Two level axes of a laboratory robot are each driven by a small gear motor that rolls along a straight plastic rack. Design the gear on the motor's shaft. Distances run along the shaft from the motor's face.

- Shaft: 4 mm across, 18 mm long, with a flat 1.5 mm from its axis between 7 and 18 mm.
- The motor is screwed behind a plate that ends at 6 mm. A fixed wall stands at 20.5 mm.
- Rack: module 1, pressure angle 20°, 6 mm wide, from 12.5 to 18.5 mm. Its pitch line lies 10 mm from the shaft's axis.
- Force at the rack: 28 N in steady work, 55 N at peak, in both directions.
- It runs dry, indoors, and must come off for a motor change. For this, the plate with its motor is first run off the rack's end, clear of the wall.
- 200 a year.

A pitch radius of 10 mm at module 1 gives 20 teeth, enough to avoid undercut. The teeth are 6 mm wide, like the rack. At 55 N the root stress is about 55 / (6 × 1 × 0.32) = 29 MPa, so free-cutting 303 stainless is ample, and it runs dry on plastic without rusting.

The blank is turned and the teeth are hobbed. The 14 mm hub is smaller than the 17.5 mm root circle, so the hob runs out freely. The hub also passes 2 mm clear of the rack's tips.

The hub is 6 mm long and fills the space between plate and rack, with 0.5 mm left at the plate. An M3 set screw in its middle bears on the shaft's flat; the wall gives it 5 mm of thread. The bore is 4.02 mm, a close slip fit that lets the gear be drawn off. Each tooth is 0.1 mm thinner than nominal, for backlash.

The part in CadQuery (millimetres):

```python
"""Pinion. The hub's free end lies on z = 0, 6.5 mm from the motor's face; z runs along the shaft, away from the motor."""

import math
import cadquery as cq

SHAFT_D = 4
MODULE, TEETH, FACE, HUB_D, HUB_L, BACKLASH = 1, 20, 6, 14, 6, 0.1
PITCH_R, TOOTH = MODULE * TEETH / 2, math.pi * MODULE


def involute(r, base):
    angle = math.acos(min(base / r, 1))
    return math.tan(angle) - angle


def involute_outline(plane):
    """A pinion's teeth; the first lies on +x."""
    base, tip, root = PITCH_R * math.cos(math.radians(20)), PITCH_R + MODULE, PITCH_R - 1.25 * MODULE
    radii = [base + (tip - base) * k / 4 for k in range(5)]

    def at(r, side, k):
        half = (TOOTH / 2 - BACKLASH) / (2 * PITCH_R) + involute(PITCH_R, base) - involute(r, base)
        angle = 2 * math.pi * k / TEETH + side * half
        return r * math.cos(angle), r * math.sin(angle)

    teeth = plane.moveTo(*at(root, -1, 0))
    for k in range(TEETH):
        teeth = (
            teeth.lineTo(*at(base, -1, k))
            .spline([at(r, -1, k) for r in radii[1:]], includeCurrent=True)
            .lineTo(*at(tip, 1, k))
            .spline([at(r, 1, k) for r in radii[-2::-1]], includeCurrent=True)
            .lineTo(*at(root, 1, k))
        )
        if k < TEETH - 1:
            teeth = teeth.lineTo(*at(root, -1, k + 1))
    return teeth.close()


hub = cq.Workplane("XY").circle(HUB_D / 2).extrude(HUB_L).faces("<Z").edges().chamfer(0.4)
teeth = involute_outline(cq.Workplane("XY", origin=(0, 0, HUB_L))).extrude(FACE)
set_screw = cq.Workplane("YZ").center(0, HUB_L / 2).circle(3 / 2).extrude(HUB_D / 2)

result = (
    hub.union(teeth)
    .faces("<Z")
    .workplane(origin=(0, 0, 0))
    .cskHole(SHAFT_D + 0.02, SHAFT_D + 0.6, 90)
    .cut(set_screw)  # set screw on the shaft's flat
)
```
